A vacuum oven's glass pane floats in its door on four springs, and this part, 600 a year, passes their push to the glass and keeps it square as it slides 1.5 mm back and up to 4 mm forward. From the pane's centre, 6 mm posts stand at ±182 mm both ways, each with a 12 mm spring of 34 N, a 9 mm sleeve that must stop the part going back and a 10 mm screw head that must stop it going forward; four glass clips, 30 mm wide, bear on the glass 241.7 mm out on the diagonals, have M4 studs 228.2 mm out, need 2 mm of adjustment each way, and rest on feet that reach 8 mm inward of the stud. The 270 mm square view must stay clear, the part works in a recess 397.4 mm square, and the door's uprights lie 15.5 mm behind its rear face.

Spring and glass don't line up: on each diagonal the post is 257.4 mm out, and the glass bears on the clip's foot 241.7 mm out. Each corner so gets a twist of 34 × 15.7 = 530 N·mm. Four separate arms would tilt and jam on their posts. One closed frame sets the corners against each other, and its eyes stay square.

It is 1.5 mm galvanised sheet, laser cut and folded, 388 mm square with a 10 mm rim on all sides for stiffness.  In the recess there is 4.7 mm on each side.

The opening is 336 mm square, well outside the view. Its corners are filled by 32 mm gussets. Without them the opening's corner would lie 237.6 mm out, and the clips' studs would have no metal under them.

The eyes are 7 mm: free on a 6 mm post, too small for the sleeve or the screw head. Slots 4.5 mm wide let the clips move 2 mm each way.

The part in build123d (millimetres):

```python
"""Pane carrier. One stiff frame takes the four springs' push to the clips, so that its eyes stay square on the posts and slide freely."""

from math import sqrt
from build123d import *

SHEET = 1.2
STUD_D = 4
POST = 182  # the pane's four shoulder screws, each way from the door's middle
POSTS = [(a * POST, b * POST) for a in (-1, 1) for b in (-1, 1)]
PANE = 368
PANE_CORNER = 30
PANE_REACH = PANE / sqrt(2) - PANE_CORNER / 2
CLIP_STUD = 17
CARRIER, CARRIER_T, CARRIER_RIM, CARRIER_WINDOW, CARRIER_GUSSET, CARRIER_EYE = 388, 1.5, 10, 336, 32, 7
CLIP_SET = 2  # each clip is set so far in or out, to suit the glass as it comes
Z = Vector(0, 0, 1)
CUT = Mode.SUBTRACT


def at_x(x):
    """The plane across x; its sketch axes are y and z."""
    return Plane.YZ.offset(x)


def at_y(y):
    """The plane across y; its sketch axes are x and z."""
    return Plane.XZ.offset(-y)


def at_z(z):
    return Plane.XY.offset(z)


def folded(plane, line, t=SHEET, r=None):
    """Section of a sheet with square folds of inside radius r: one face follows the line, the metal lies to its left."""
    r, face = r or t, [Vector(p) for p in line]
    lefts = [Z.cross(b - a).normalized() for a, b in zip(face, face[1:])]
    back = [face[0] + lefts[0] * t, *(p + (a + b) * t for p, a, b in zip(face[1:], lefts, lefts[1:])), face[-1] + lefts[-1] * t]
    with BuildSketch(plane) as section:
        Polygon(*face, *reversed(back), align=None)
        for k, (a, b) in enumerate(zip(lefts, lefts[1:]), 1):
            outside, inside = (face[k], back[k]) if a.cross(b).Z > 0 else (back[k], face[k])
            fillet(section.vertices().sort_by_distance(inside)[0], r)
            fillet(section.vertices().sort_by_distance(outside)[0], r + t)
    return section.sketch


def trough(plane, u0, u1, v0, v1, t=SHEET, r=None):
    """Section of a U, sized outside: its web lies at v0 from u0 to u1, its legs end at v1."""
    line = [(u0, v1), (u0, v0), (u1, v0), (u1, v1)]
    return folded(plane, line if v1 > v0 else line[::-1], t, r)


def holes(plane, places, d, depth=4):
    """Holes square to a plane in the piece being built, that deep to each side."""
    with Locations(plane), Locations(*places):
        Hole(d / 2, depth)


half, flat = CARRIER / 2, CARRIER / 2 - 2 * CARRIER_T
with BuildPart() as part:
    for plane in (at_x(0), at_y(0)):
        extrude(trough(plane, -half, half, CARRIER_T, CARRIER_T - CARRIER_RIM, CARRIER_T), flat, both=True)
    with BuildSketch() as openings:
        Rectangle(CARRIER_WINDOW, CARRIER_WINDOW)
        chamfer(openings.vertices(), CARRIER_GUSSET)
        with PolarLocations(PANE_REACH - CLIP_STUD, 4, 45):
            SlotCenterToCenter(2 * CLIP_SET, STUD_D + 0.5)
    extrude(amount=CARRIER_T, mode=CUT)
    holes(at_z(0), POSTS, CARRIER_EYE)

result = part.part
```
